- The slow, heavily loaded wheel ahead of a servo's last gear stage.
- Heights in mm from the top of the gear below, which lies partly under this wheel.
- Fixed on a hardened, toothed steel stub 6.08 across, from 0.4 to 2.2.
- Driven by a hard steel pinion: 9 teeth, module 0.4, 20 degrees, shift +0.45, axis 9.45 away, teeth from 0 to 2.4. Ratio 4.11 : 1.
- On the other side a shaft 6.7 across turns 11.5 away. A bearing and a bush hang over the wheel at 2.5.
- Torque: 0.73 N m at an occasional stall, 0.2 N m lasting, both ways; 127 rpm at 4.8 V.
- Greased; 100,000 a year.

Strength decides this wheel. Its teeth take 0.73 N m / 7.4 mm = 99 N, and there is no room to make them wide: the gear below and the bearing above leave 2.5 mm. I use 1.8 mm, the length of the stub, which leaves 0.4 mm free below and 0.3 above.

At that width I estimate 460 MPa at the roots in a stall and about 130 at the lasting load, to be tested. Free-cutting brass would yield. Hard-drawn CuSn8, with a proof stress of 550 MPa, bears occasional stalls, and it runs well against a hard steel pinion.

The 37 teeth have a shift of +0.2, which suits the 9.45 centres. The outside comes to 15.75 mm and passes the shaft by about 0.27. The wheel is a plain disc turned from bar, its bore reamed to 6.0 mm so that the stub bites in by 0.04 a side, with a small cone to start it. Hobbing finishes it.

CAD program (CadQuery, mm):

```python
"""Third wheel, drawn upside down: z = 0 is its upper face, at the brief's height 2.2, and the stub enters from below, at z = 1.8."""

from math import acos, cos, pi, radians, sin, tan
import cadquery as cq

SLOW_PLAY = 0.015
WHEEL_3 = (0.4, 37, 0.2, 15.75, SLOW_PLAY)  # hard-drawn CuSn8, proof stress 550 MPa; its roots see 460 in a stall and 130 at the lasting load
PRESSURE_ANGLE = 20
BORE_EDGE = 0.15
WHEEL_3_T = 1.8
STUB_3_D = 6


def tooth_gaps(gear, thickness):
    """What the hob takes from a blank; the first tooth points along +X."""
    module, teeth, shift, outside, thinning = gear
    pitch, pressure = module * teeth / 2, radians(PRESSURE_ANGLE)
    base, root, tip = pitch * cos(pressure), pitch + module * (shift - 1.25), outside / 2 + 0.01
    tooth_thickness = module * (pi / 2 + 2 * shift * tan(pressure)) - thinning

    def flank(r, side, tooth):
        roll = acos(min(base / r, 1))
        half = tooth_thickness / (2 * pitch) + tan(pressure) - pressure - tan(roll) + roll
        a = 2 * pi * tooth / teeth + side * half
        return r * cos(a), r * sin(a)

    start = max(base, root + 0.35 * module)
    middle = (start + tip) / 2
    gaps = cq.Workplane("XY").circle(tip + 1).moveTo(*flank(start, -1, 0))
    for k in range(teeth):
        crest = 2 * k * pi / teeth
        gap = (2 * k + 1) * pi / teeth
        gaps = (
            gaps.threePointArc(flank(middle, -1, k), flank(tip, -1, k))
            .threePointArc((tip * cos(crest), tip * sin(crest)), flank(tip, 1, k))
            .threePointArc(flank(middle, 1, k), flank(start, 1, k))
            .threePointArc((root * cos(gap), root * sin(gap)), flank(start, -1, (k + 1) % teeth))
        )
    return gaps.close().extrude(thickness)


gear = WHEEL_3
bore = STUB_3_D
thickness = WHEEL_3_T

wheel = (
    cq.Workplane("XY")
    .circle(gear[3] / 2)
    .circle(bore / 2)
    .extrude(thickness)
    .faces(">Z")
    .edges(cq.selectors.RadiusNthSelector(0))
    .chamfer(BORE_EDGE)
    .cut(tooth_gaps(gear, thickness))
)

result = wheel
```
